This part closes the open side of an electrical box in a machine that gets hosed. The box is aluminium 5052, 595 mm long and 500 mm high. Along the top and bottom it has flanges turned in by 18 mm; its two ends are bare sheet edges, 1.5 mm thick. Six M4 threads sit in the flanges, 65, 310 and 555 mm from the right end as one faces the lid, and 11 mm from the top and bottom edges.

A foam strip, 18 mm wide and 3 mm thick, seals all round and should be squeezed by 1 mm. There is 10 mm between the box's rim and the next panel, and 20 mm free past each end, above and below, to 20 mm behind the rim. A technician lifts it off for service. 500 a year.

The two bare ends are the hard part: a 1.5 mm edge has to press into the middle of a soft strip, not its rim. So the strip is laid 607 mm long and overhangs each end by 6 mm. It then has foam on both sides of the edge. At top and bottom the flanges are as wide as the strip, and it ends flush at 500 mm. The lid is 612 x 507 mm, so that the strip lies flat inside the bends of its rim.

It is a sheet with six 4.5 mm holes, laser-cut, with a rim on all four sides, folded back round the box, 20 mm deep overall and welded at the corners. The rim reaches 17 mm behind the box's and stands at most 8.5 mm outside it, within the 20 mm that are free. A flat sheet wouldn't seal between the screws. At the ends they are 478 mm apart and the soft strip pushes back with about 0.1 N/mm (30 kPa over some 3 mm), but a 40 mm band of flat sheet bows by the whole 1 mm under 0.0006 N/mm. Along the top and bottom they are 245 mm apart, but there the strip bears on its full 18 mm and pushes back with about 0.5 N/mm, and the same band bows by 1 mm under 0.02 N/mm. With the rim, the band's second moment of area is about 2200 mm4 instead of 5.8, which makes it 380 times as stiff. The ends then bow by 0.1 / (0.0006 x 380) = 0.44 mm, the top and bottom by 0.5 / (0.02 x 380) = 0.07 mm, and over half of the squeeze is left everywhere. The soft strip can't stop the screws from crushing it flat, so each goes through an aluminium spacer 2 mm long, 4.3 mm in the bore and 8 mm outside, in a hole through the strip. I ask the strip's designer for these six holes, 8 mm wide. With the strip at 2 mm, a 1.2 mm lid and low button heads, the stack is about 5.4 mm, inside the 10 mm.

I use the same 5052 as the box, so damp can't set up corrosion between lid and box. The screws and nuts are stainless, but so small beside the aluminium that they eat at it only slowly. The lid weighs about 1.1 kg, where steel would be 3.3, which matters to someone who holds it with one hand.

The part in CadQuery (millimetres):

```python
"""Electrical lid, drawn where it sits in the machine.

The box's right end, as one faces the lid, is at x = 105 and its bottom at z = 290; y points out of the box.
"""

import cadquery as cq

CLEAR = {3: 3.4, 4: 4.5, 5: 5.5, 6: 6.6, 8: 9}
SKIN = 1.2
EBOX_X = (105, 700)
EBOX_Z = (290, 790)
EBOX_Y1 = 703
LID_SCREWS = [(x, z) for x in (170, 415, 660) for z in (EBOX_Z[0] + 11, EBOX_Z[1] - 11)]

GASKET_T = 3
GASKET_SQUEEZE = 1  # a spacer 2 long round each screw sets it
LID_Y = EBOX_Y1 + GASKET_T - GASKET_SQUEEZE
LID_X = (EBOX_X[0] - 8.5, EBOX_X[1] + 8.5)  # the strip overhangs the box's ends by 6, and lies inside the bends
LID_Z = (EBOX_Z[0] - 3.5, EBOX_Z[1] + 3.5)
LID_RIM = 20  # depth overall; it keeps the lid from bowing between the screws


def lid_body(inset):
    """The lid's outside, or with an inset its inside, with rounded bends; the corners are welded shut."""
    return (
        cq.Workplane("XY", origin=(LID_X[0] + inset, LID_Y + SKIN - LID_RIM, LID_Z[0] + inset))
        .box(
            LID_X[1] - LID_X[0] - 2 * inset,
            LID_RIM - inset,
            LID_Z[1] - LID_Z[0] - 2 * inset,
            centered=False,
        )
        .faces(">Y")
        .edges()
        .fillet(2 * SKIN - inset)
    )


screw_holes = (
    cq.Workplane("XZ", origin=(0, LID_Y + SKIN, 0))
    .pushPoints(LID_SCREWS)
    .circle(CLEAR[4] / 2)
    .extrude(SKIN)
)

lid = lid_body(0).cut(lid_body(SKIN)).cut(screw_holes)

result = lid
```
